The cook sets a table grill's heat with this knob, often with greasy fingers. 30,000 a year.

Datum: the outer end of the thermostat's spindle.
- Spindle: 6 mm D section, 4.6 mm over the flat; the flat runs 8 mm back from the end. A bought D-shaped spring clip of 0.4 mm strip, 8 mm long, grips it and bites into the knob.
- Panel: its face is 5 mm behind the datum, with a 14 mm hole round the spindle.
- An overhang lies 21 mm above the axis, out to 7 mm beyond the datum. The fingers need some grip in front of it.
- The face carries a glued metal dial, 33 mm across and 0.5 thick. It has an arc slot 3 mm wide, 60° long between the centres of its round ends, on a 12 mm radius, which must fix its angle. Seen from the front, these centres lie at 115° and 175° anticlockwise from the middle of the spindle's flat.
- Torque up to 0.3 N·m over 300° of turn.
- Steam, fat, and warmth from the grill.

Heat and fat point to PBT-GF30 V0, injection moulded along the axis with the parting line at the skirt's edge.

The knob is 38 mm across at the skirt, 36 at the face and 18 high. It clears the overhang by 2 mm and stands 7 mm out in front of it, where the fingers can reach round. At that size 0.3 N·m needs about 16 N at the rim. Eighteen flutes, 0.8 mm deep, give grip.

The shell is cored from behind to a 2 mm wall. A 12 mm hub reaches 4 mm behind the skirt, through the panel's hole, so it covers the full 8 mm of flat while the skirt stays 1 mm off the panel. Its D-shaped socket is 0.4 mm larger than the spindle all round, to take the clip, and its flat carries the torque. A step at 8 mm stops the clip.

The dial's seat is 0.4 mm deep, with a raised arc 2.6 mm wide that keys into the slot.

The model, in CadQuery:

```python
"""Knob. The origin is on the axis at the skirt's edge, 4 mm behind the spindle's outer end; z points outward, and x to the spindle's flat."""

import math

import cadquery as cq

core_draft = 0.6
boss_foot = 0.6
spindle_d, spindle_flat = 6, 4.6  # standard 6 mm D spindle
knob_h = 18
knob_base_d = 38
knob_face_d = 36
knob_wall = 2
flutes, flute_d, flute_from, flute_depth = 18, 4.4, 6, 0.8
hub_d, hub_out, hub_seat = 12, 4, 8
clip_t = 0.4
dial_d = 33
dial_sink = 0.4
mark_r = 12
mark_d = 3
band_from, band_angle = 115, 60


def d_section(z, grow=0):
    """The section of the standard 6 mm D spindle, grown all round."""
    radius = spindle_d / 2 + grow
    flat = spindle_flat - spindle_d / 2 + grow
    half = math.sqrt(radius**2 - flat**2)
    return (
        cq.Workplane("XY", origin=(0, 0, z))
        .moveTo(flat, half)
        .threePointArc((-radius, 0), (flat, -half))
        .close()
    )


def polar(radius, angle):
    return radius * math.cos(math.radians(angle)), radius * math.sin(math.radians(angle))


def dial_band(z, d):
    """The long mark at the hot end of the scale."""
    inner, outer = mark_r - d / 2, mark_r + d / 2
    middle, end = band_from + band_angle / 2, band_from + band_angle
    return (
        cq.Workplane("XY", origin=(0, 0, z))
        .moveTo(*polar(outer, band_from))
        .threePointArc(polar(outer, middle), polar(outer, end))
        .tangentArcPoint(polar(inner, end), relative=False)
        .threePointArc(polar(inner, middle), polar(inner, band_from))
        .tangentArcPoint(polar(outer, band_from), relative=False)
        .close()
    )


inside_h = knob_h - dial_sink - knob_wall
lean = (knob_base_d - knob_face_d) / 2 / knob_h
r = knob_base_d / 2 - knob_wall
knob = (
    cq.Workplane("XZ")
    .polyline(
        [
            (0, inside_h),
            (r - lean * inside_h, inside_h),
            (r, 0),
            (knob_base_d / 2, 0),
            (knob_face_d / 2, knob_h),
            (0, knob_h),
        ]
    )
    .close()
    .revolve(360, (0, 0, 0), (0, 1, 0))
)

flute = cq.Solid.makeCone(
    flute_d / 2,
    flute_d / 2 + 0.25,
    knob_h,
    pnt=cq.Vector(0, 0, flute_from),
    dir=cq.Vector(-math.sin(math.radians(2)), 0, math.cos(math.radians(2))),
)
knob = knob.cut(
    cq.Workplane("XY")
    .polarArray(knob_base_d / 2 - lean * flute_from + flute_d / 2 - flute_depth, 0, 360, flutes)
    .eachpoint(lambda loc: flute.moved(loc))
)

# seat of the dial, with a key for its long mark
dial_seat = (
    cq.Workplane("XY", origin=(0, 0, knob_h - dial_sink))
    .circle(dial_d / 2 + 0.15)
    .extrude(dial_sink)
    .cut(dial_band(knob_h - dial_sink, mark_d - 0.4).extrude(dial_sink))
)
knob = knob.cut(dial_seat)

hub = (
    cq.Workplane("XY", origin=(0, 0, -hub_out))
    .circle(hub_d / 2)
    .extrude(hub_out + inside_h, taper=-core_draft)
)
knob = knob.union(hub)
knob = knob.edges().filter(lambda e: abs(e.Center().z - inside_h) < 0.01).fillet(boss_foot)

# seat of the clip, whose flat carries the torque
knob = knob.cut(d_section(-hub_out, clip_t).extrude(hub_seat))
knob = knob.newObject(knob.faces("<Z").val().innerWires()[0].Edges()).chamfer(0.4)
knob = knob.cut(
    d_section(hub_seat - hub_out, clip_t / 2).extrude(hub_out + inside_h - hub_seat, taper=core_draft)
)

result = knob
```
